Inside a robot's shoulder joint, this part passes the reducer's torque, 370 N·m at its peak, to the arm. It works in the bore of a 50 × 80 × 13 crossed roller bearing, whose inner ring it must clamp against the arm's hub; the hub's pilot enters the bore by 1.7 mm from the far side. With the ring's near face as datum, the reducer's steel cup has its Ø52 seat at 8.2 mm, on a 0.15 mm friction shim, and a 26 mm bore. From behind, another pilot comes down that bore to 13 mm. Eight M5 screws at 7.5 kN and four Ø5 dowels on Ø40 pass through everything. A Ø12.8 cable bush runs up the middle. Build 50 a year, for a greased and sealed space.

All that matters here is concentric, so I turn it from 7075 and then drill and ream it. A plug of Ø50 × 11 mm fills the bearing's bore, and a Ø58 shoulder bears on the inner ring only. The plug ends 0.3 mm short of the hub's pilot, so the screws clamp the ring and the two parts never meet first.

The shoulder is 8.05 mm thick, which leaves exactly the shim's 0.15 mm under the cup. Through the shim the screws carry 8 × 7.5 kN × 0.45 × 20 mm = 540 N·m; bare faces at 0.15 would slip at 180.

A Ø25.96 spigot centres the cup and stops 0.5 mm before the pilot from the other side. The dowel holes are reamed together with the hub. At 370 N·m each dowel takes 4.6 kN, or 236 MPa in shear. The screw holes leave 2.25 mm to the plug's outside. A 13 mm bore takes the cable bush.

The model, in build123d:

```python
"""Shoulder flange. The bearing ring's near face is at z = -32, and the reducer's cup lies toward +z."""

from collections import namedtuple
from functools import cache
from math import cos, radians, sin
from build123d import *

CLEAR = {2: 2.4, 3: 3.4, 4: 4.5, 5: 5.5, 6: 6.6, 8: 9}
LEAD_IN = 0.5
SLIP = 0.04  # off the diameter of a pilot
Drive = namedtuple("Drive", "name spline width pcd m spline_screw head cup boss bore boss_pcd boss_m boss_z boss_head dowel size bearing bearing_z seal barrel ring_pcd "
                            "stator gap rotor_bore stack winding lead_r cup_z brake")
LARGE_OUTPUT = dict(size="Large", bearing=(50, 80, 13), seal=(58, 68, 5), barrel=96, ring_pcd=88)
SHOULDER_DRIVE = Drive("Shoulder", spline=110, width=14, pcd=100, m=5, spline_screw=30, head=22, cup=81.3, boss=52, bore=26, boss_pcd=40, boss_m=5, boss_z=(-23.8, -17), boss_head=-49.5,
                       dowel=(5, 30), bearing_z=-32, stator=85, gap=61.8, rotor_bore=51, stack=(22.5, 45.5), winding=5.5, lead_r=33.5, cup_z=(51.5, 59), brake=(70, 13), **LARGE_OUTPUT)
HUB_PILOT = 1.7
CLAMP_PILOT = -19
FRICTION_SHIM_T = 0.15
ROTOR_BORE = 13
DOWN = (Align.CENTER, Align.CENTER, Align.MAX)
CUT = Mode.SUBTRACT
Z = Vector(0, 0, 1)


def polar(r, angle):
    return r * cos(radians(angle)), r * sin(radians(angle))


def bolt_circle(pcd, count, start=0):
    return [polar(pcd / 2, start + 360 * k / count) for k in range(count)]


def on(way, level, points):
    """Places on the face at that level that looks along way. The points are (y, z), (x, z) or (x, y)."""
    k = [abs(c) for c in way].index(1)
    return [Plane(origin=(*p[:k], level, *p[k:]), z_dir=way).location for p in points]


def section(*points):
    """A half section (r, z) to revolve about Z; a third number chamfers that corner."""
    path = []
    for k, (r, z, *size) in enumerate(points):
        here = Vector(r, z)
        beside = [Vector(*points[(k + step) % len(points)][:2]) for step in (-1, 1)]
        path += [here + (other - here).normalized() * size[0] for other in beside] if size else [here]
    with BuildSketch(Plane.XZ) as half:
        Polygon(*path, align=None)
    return half.sketch


def drilled(places, d, depth):
    with Locations(*places):
        Cylinder(d / 2, depth, align=DOWN, mode=CUT)


def front(drive):
    return drive.bearing_z - drive.bearing[2]


def boss_holes(drive):
    return bolt_circle(drive.boss_pcd, 8, 22.5)


def dowel_holes(drive):
    return bolt_circle(drive.boss_pcd, 4, 45)


def output_flange(drive):
    r, pilot, low, bore, top = drive.bearing[0] / 2, (drive.bore - SLIP) / 2, front(drive) + HUB_PILOT + 0.3, ROTOR_BORE / 2, drive.boss_z[0] - FRICTION_SHIM_T
    with BuildPart() as flange:
        revolve(section((bore, low), (r, low, LEAD_IN), (r, drive.bearing_z), (drive.seal[0] / 2, drive.bearing_z), (drive.seal[0] / 2, top), (pilot, top),
                        (pilot, CLAMP_PILOT - 0.5, 0.3), (bore, CLAMP_PILOT - 0.5)), Axis.Z)
        drilled(on(Z, top, boss_holes(drive)), CLEAR[drive.boss_m], top - low)
        drilled(on(Z, top, dowel_holes(drive)), drive.dowel[0], top - low)
    return flange.part


@cache
def make_shoulder_flange():
    return output_flange(SHOULDER_DRIVE)


result = make_shoulder_flange()
```
